The soft finger of a small gripper has to wrap round eggs and fruit, pressing with up to 7 N at 50 mm above its foot and giving way by about 10 mm, so that motor travel can set the force. Its foot stands on a flat seat between two cheeks 20 mm apart and 12 mm high; from the middle of the foot, two 3 mm steel pins cross 9.4 mm to each side and 7.6 mm up, loose in the cheeks so that the finger must hold them, and a key 7.9 mm wide and 2 mm high stands 10.2 mm toward the back. A thin silicone sleeve pulls over the gripping side and needs something to catch on; 450 fingers a year are used in dry rooms.

To give way and still wrap, the finger is a wedge of two thin walls tied by ribs: pressed in the middle, its tip curls toward the load. It is 34 mm deep at the root and 87.5 mm long.

- **Walls:** 2 mm on the gripping side; the back thins from 3.1 to 2.2 mm. I expect about 11 mm of bending at 7 N, to be tested.
- **Ribs:** 1.4 mm at their ends and thicker in the middle, so they bend near the walls, where 0.8 mm corners spread the strain. They stand 2.5 mm back from the sides, which leaves edges for the sleeve to hook behind.
- **Root:** 2.8 mm eyes grip the 3 mm pins. The slot for the key is open below, and coring thins the solid block.
- **Process:** TPU, injection moulded. All cells run across the finger, so a two-plate mould parting on the middle plane needs no slides, only 0.6° of draft. The 0.4 mm studs on the grip face strip out.

CAD program (CadQuery, mm):

```python
"""Finger. A fin-ray wedge: pressed in the middle, it curls its tip round the load."""

import cadquery as cq
from math import cos, hypot, radians, sin, tan

ROOT_HOLES, ROOT_HOLE_PITCH, ROOT_HOLE_Z = 4, 6.25, 7.6
ROOT_DEPTH, ROOT_H = 34, 12
FINGER_L, FINGER_SLOPE = 87.5, 10
FINGER_W, TIP_W, TIP_R = 19.8, 13.6, 4
FINGER_WALL, BACK_WALL, BACK_WALL_TIP = 2, 3.1, 2.2
BACK_WAVE, WAVE_RUN_OUT = 1.4, 0.2  # the back wall's edges dip at each rib, and run out between the ribs
CELLS, RIB_PITCH, RIB_T, RIB_BULGE, BULGE_SHARE = 7, 10.6, 1.4, 1, 0.65
RIB_INSET = 2.5  # the ribs are narrower than the walls by this on each side
CELL_R = 0.8
TIP_CELL_H = 3.5
STUD_D, STUD_H, STUD_PITCH, STUD_FROM, STUD_ROWS, STUD_COLUMNS = 2.2, 0.4, 3.5, 2.3, 23, 5
EYE_D = 2.8  # the root's four holes; the outer two are tight on the pins, the inner two stay empty
CORING_W, CORING_H, CORING_Z = 8.2, 2.2, 2.9
KEY_X = CORING_W + FINGER_WALL  # the slot toward the back is open below, for the key on the seat
CORE_PIN_D, CORE_ROW_Z, CORE_END = 2, 10.2, (13.2, 6.6)
DRAFT = 0.6  # from the middle plane
SLOPE = tan(radians(FINGER_SLOPE))


def finger_half(z):
    """Half the finger's depth at a height above its root."""
    return ROOT_DEPTH / 2 - z * SLOPE


def finger_width(z):
    return FINGER_W - (FINGER_W - TIP_W) * max(z - ROOT_H, 0) / (FINGER_L - ROOT_H)


def corner_at(wire, point):
    return min(wire.Vertices(), key=lambda v: hypot(v.X - point[0], v.Y - point[1]))


def root_hole_xs():
    return [(i - (ROOT_HOLES - 1) / 2) * ROOT_HOLE_PITCH for i in range(ROOT_HOLES)]


def wedge(top):
    """The finger's side view, up to a round tip at top."""
    half = finger_half(0)
    apex = half / SLOPE
    lean = sin(radians(FINGER_SLOPE))
    outline = cq.Workplane().polyline([(-half, 0), (half, 0), (0, apex)]).close().val()
    return outline.fillet2D((apex - top) * lean / (1 - lean), [corner_at(outline, (0, apex))])


def face_view(grow, top):
    """The finger's width over its length, grown on both sides, as a block through the finger's depth."""
    side = [(finger_width(z) / 2 + grow, z) for z in (0, ROOT_H, top)]
    return (
        cq.Workplane("YZ", origin=(-ROOT_DEPTH, 0, 0))
        .polyline([*side, *[(-y, z) for y, z in side[::-1]]])
        .close()
        .extrude(2 * ROOT_DEPTH)
    )


def round_tip_view(top):
    """The finger's own width, ending at top in two round corners."""
    return face_view(0, top).edges("|X and >Z").fillet(TIP_R)


def grip_plane(out=0):
    """The gripping face: x across it, y up its slope from the root, z out of it."""
    a = radians(FINGER_SLOPE)
    return cq.Plane(
        origin=(-ROOT_DEPTH / 2 - out * cos(a), 0, out * sin(a)),
        xDir=(0, -1, 0),
        normal=(-cos(a), 0, sin(a)),
    )


def cell_half(z):
    return finger_half(z) - FINGER_WALL / cos(radians(FINGER_SLOPE))


def back_half(z):
    """Where the back wall's inner face lies; the wall thins toward the tip."""
    return finger_half(z) - (BACK_WALL + (BACK_WALL_TIP - BACK_WALL) * (z - ROOT_H) / (FINGER_L - ROOT_H)) / cos(radians(FINGER_SLOPE))


def rib_z(i):
    return ROOT_H + i * RIB_PITCH


def cell_spans():
    lows = [rib_z(i) + RIB_T / 2 for i in range(CELLS)]
    return [*[(low, low + RIB_PITCH - RIB_T) for low in lows[:-1]], (lows[-1], lows[-1] + TIP_CELL_H)]


def finger_cell(low, high):
    """The window between two ribs. Each rib swells in its middle and bends near the walls, where round corners spread the strain."""
    ends = [(-cell_half(z), back_half(z), z) for z in (low, high)]
    outline = cq.Workplane().moveTo(-cell_half(high), high)
    for (front, back, z), side in zip(ends, (1, -1)):
        middle, half = (front + back) / 2, (back - front) / 2
        span = min(half * BULGE_SHARE, half - 1.5 * CELL_R)
        outline = outline.lineTo(middle - side * half, z)
        if span >= CELL_R:
            outline = outline.lineTo(middle - side * span, z).threePointArc(
                (middle, z + side * min(RIB_BULGE, span / 3)), (middle + side * span, z)
            )
        outline = outline.lineTo(middle + side * half, z)
    cell = outline.close().val()
    for front, back, z in ends:
        cell = cell.fillet2D(min(CELL_R, 0.375 * (back - front)), [corner_at(cell, (x, z)) for x in (front, back)])
    return cell


def back_waves():
    """What the waves take off one edge of the back wall, from the middle of the first cell to the middle of the last but one."""
    turns = [i / 6 for i in range(3, 6 * CELLS - 8)]
    edge = [(finger_width(rib_z(t)) / 2 - BACK_WAVE * cos(radians(180 * t)) ** 2 + WAVE_RUN_OUT, rib_z(t)) for t in turns]
    return (
        cq.Workplane("YZ")
        .moveTo(*edge[0])
        .spline(edge[1:], includeCurrent=True)
        .lineTo(FINGER_W, edge[-1][1])
        .lineTo(FINGER_W, edge[0][1])
        .close()
        .extrude(ROOT_DEPTH)
    )


def finger_windows():
    """The cells, and the coring in the root."""
    slots = cq.Workplane().pushPoints([(-KEY_X, CORING_Z), (0, CORING_Z)]).slot2D(CORING_W, CORING_H).vals()
    key = cq.Workplane().center(KEY_X, 0).rect(CORING_W, 2 * CORING_Z + CORING_H).val()
    return [*[finger_cell(*span) for span in cell_spans()], *slots, key.fillet2D(CORING_H / 2, key.Vertices())]


def drafted(outline, draft):
    """A side view made solid from the middle plane to one side of the finger, narrowing by the draft."""
    outer = outline.offset2D(-FINGER_W / 2 * tan(radians(draft)), "intersection")[0]
    solid = cq.Solid.makeLoft([outline, outer.moved(cq.Location((0, 0, FINGER_W / 2)))])
    return cq.Workplane(obj=solid.moved(cq.Location((0, 0, 0), (1, 0, 0), 90)))


spans = cell_spans()
inset = drafted(finger_cell(spans[0][0], spans[-1][1]), -DRAFT).cut(face_view(-RIB_INSET, FINGER_L))

finger = drafted(wedge(FINGER_L), DRAFT)
for window in finger_windows():
    finger = finger.cut(drafted(window, -DRAFT))

# Pin holes in the root
eyes = (
    cq.Workplane("XZ")
    .pushPoints([(x, ROOT_HOLE_Z) for x in root_hole_xs()])
    .circle(EYE_D / 2)
    .extrude(FINGER_W / 2)
)
core_row = [((i - ROOT_HOLES / 2) * ROOT_HOLE_PITCH, CORE_ROW_Z) for i in range(ROOT_HOLES + 1)]
core_pins = (
    cq.Workplane("XZ")
    .pushPoints([*core_row, CORE_END, (-CORE_END[0], CORE_END[1])])
    .circle(CORE_PIN_D / 2)
    .extrude(FINGER_W / 2)
)
finger = finger.cut(eyes).cut(core_pins).cut(inset)
finger = finger.mirror("XZ", union=True)
finger = finger.intersect(round_tip_view(FINGER_L + STUD_H))
waves = back_waves()
finger = finger.cut(waves).cut(waves.mirror("XZ"))

# Studs on the gripping face
sunk = 0.2
rows = [STUD_FROM + i * STUD_PITCH for i in range(STUD_ROWS)]
spots = [((k - (STUD_COLUMNS - 1) / 2) * (finger_width(s) - 1) / STUD_COLUMNS, s) for s in rows for k in range(STUD_COLUMNS)]
stud = cq.Solid.makeCone(STUD_D / 2 + sunk, STUD_D / 2 - STUD_H, STUD_H + sunk)
studs = cq.Workplane(grip_plane(-sunk)).pushPoints(spots).eachpoint(lambda loc: stud.moved(loc), True)

result = finger.union(studs)
```
